An industrial robot of 337 kg is carried by fork truck on four brackets, one at each corner of its base. This is the bracket for two of the corners; the other two are of the opposite hand.

- Base: a flat pad with one M16 thread, which is the datum. The pad reaches 18 mm inboard of the thread, and the base plate ends 14 mm outboard.
- Tines: 150 x 40 mm, running parallel to the base's edge, centred 147 mm outboard of the thread. Their underside enters at least 35 mm above the pad.
- The bracket must keep the tine from sliding out sideways.
- Load: a quarter of the robot, or half if it rocks on two opposite corners.
- Fitters take the brackets off after installation.
- 600 a year of this hand.

The bracket must hold a tine captive and lift through a single screw. I cut it from 12.7 mm S355 plate and bend it once: a flat foot under the screw and an upright hoop round the tine. Welding would add a joint where the load turns the corner.

The window is 172 x 45 mm, which leaves the tine 22 mm of play in width and 5 mm in height. Its sill is 39 mm above the pad, so 13 mm of flat plate remains between bend and window. The bars beside and above it are 21 mm wide.

On two corners each bracket lifts 1653 N. At 147 mm that bends the foot with 243 N m. Beside the 17.5 mm hole, 38.5 mm of width is left, so the bending stress is about 235 MPa. The hoop stands 39 mm to the side of the screw, which adds some twist, but the steel yields only at 355 MPa. On four corners the load is half that.

The inside bend radius is 13 mm, about one plate thickness, which is tight for S355 and is to be tested for cracks. The corners are rounded because fitters handle them.

The part in build123d (millimetres):

```python
"""Fork bracket."""

import math
from build123d import *

CLEARANCE = {3: 3.4, 4: 4.5, 5: 5.5, 6: 6.6, 8: 9, 10: 11, 12: 13.5, 16: 17.5}
BRACKET_Z = 28
BRACKET_T = 12.7
BRACKET_BEND = 13
BRACKET_IN, BRACKET_TOE, BRACKET_OUT, BRACKET_Y0, BRACKET_Y1 = 85, 100, 156, 168, 442
BRACKET_SCREW = (130, 188)
HOOP_Y0, HOOP_TOP, HOOP_BAR, HOOP_SILL = 228, 133, 21, 67


def outline(corners):
    """A face through corners (x, y) or (x, y, radius)."""
    with BuildSketch() as sketch:
        Polygon(*[c[:2] for c in corners], align=None)
        for x, y, radius in (c for c in corners if len(c) == 3):
            fillet(sketch.vertices().sort_by_distance((x, y, 0))[0], radius)
    return sketch.sketch


def oblong(x0, x1, y0, y1, radius=0):
    return [(x, y, radius) if radius else (x, y) for x, y in ((x0, y0), (x1, y0), (x1, y1), (x0, y1))]


def prism(on, corners, start, end, mode=Mode.ADD, taper=0):
    """The outline extruded between two heights above the plane."""
    extrude(on.offset(start) * outline(corners), abs(end - start), dir=on.z_dir * math.copysign(1, end - start), taper=taper, mode=mode)


def lathe(on, profile, mode=Mode.ADD, arc=360):
    """The half section (radius, height) revolved about the plane's normal."""
    revolve(Plane(on.origin, x_dir=on.x_dir, z_dir=-on.y_dir) * outline(profile), Axis(on.origin, on.z_dir), arc, mode=mode)


def rod(on, d, start, end, mode=Mode.ADD):
    lathe(on, oblong(0, d / 2, start, end), mode)


SIDE = Plane.XZ  # sketches in x and z; heights count toward -y
END = Plane.YZ  # sketches in y and z; heights count toward +x
BRACKET_WEB = BRACKET_SCREW[0] - BRACKET_IN
BRACKET_END, HOOP_START, HOOP_HIGH = BRACKET_SCREW[1] - BRACKET_Y1, BRACKET_SCREW[1] - HOOP_Y0, HOOP_TOP - BRACKET_Z
BRACKET_TANGENT = BRACKET_WEB - BRACKET_T - BRACKET_BEND
BRACKET_INNER, BRACKET_HEEL = BRACKET_SCREW[0] - BRACKET_TOE, BRACKET_SCREW[1] - BRACKET_Y0
BRACKET_FOOT = [(BRACKET_TANGENT, HOOP_START), (BRACKET_TANGENT, HOOP_START + 8), (BRACKET_INNER, HOOP_START + 18, 8), (BRACKET_INNER, BRACKET_HEEL, 12), (BRACKET_SCREW[0] - BRACKET_OUT, BRACKET_HEEL, 12),
                (BRACKET_SCREW[0] - BRACKET_OUT, BRACKET_END, 14), (BRACKET_TANGENT, BRACKET_END)]
HOOP_WINDOW = oblong(BRACKET_END + HOOP_BAR, HOOP_START - HOOP_BAR, HOOP_SILL - BRACKET_Z, HOOP_HIGH - HOOP_BAR, 7)

high = BRACKET_T + BRACKET_BEND
with BuildPart() as bracket:
    prism(Plane.XY, BRACKET_FOOT, 0, BRACKET_T)
    prism(SIDE, [(BRACKET_TANGENT - 1, 0), (BRACKET_WEB, 0, high), (BRACKET_WEB, high + 1), (BRACKET_WEB - BRACKET_T, high + 1), (BRACKET_WEB - BRACKET_T, BRACKET_T, BRACKET_BEND), (BRACKET_TANGENT - 1, BRACKET_T)], -HOOP_START, -BRACKET_END)
    prism(END, [(BRACKET_END, high), (HOOP_START, high), (HOOP_START, HOOP_HIGH, 16), (BRACKET_END, HOOP_HIGH, 16)], BRACKET_WEB - BRACKET_T, BRACKET_WEB)
    prism(END, HOOP_WINDOW, BRACKET_WEB - BRACKET_T, BRACKET_WEB, Mode.SUBTRACT)
    rod(Plane.XY, CLEARANCE[16], 0, BRACKET_T, Mode.SUBTRACT)

result = bracket.part
```
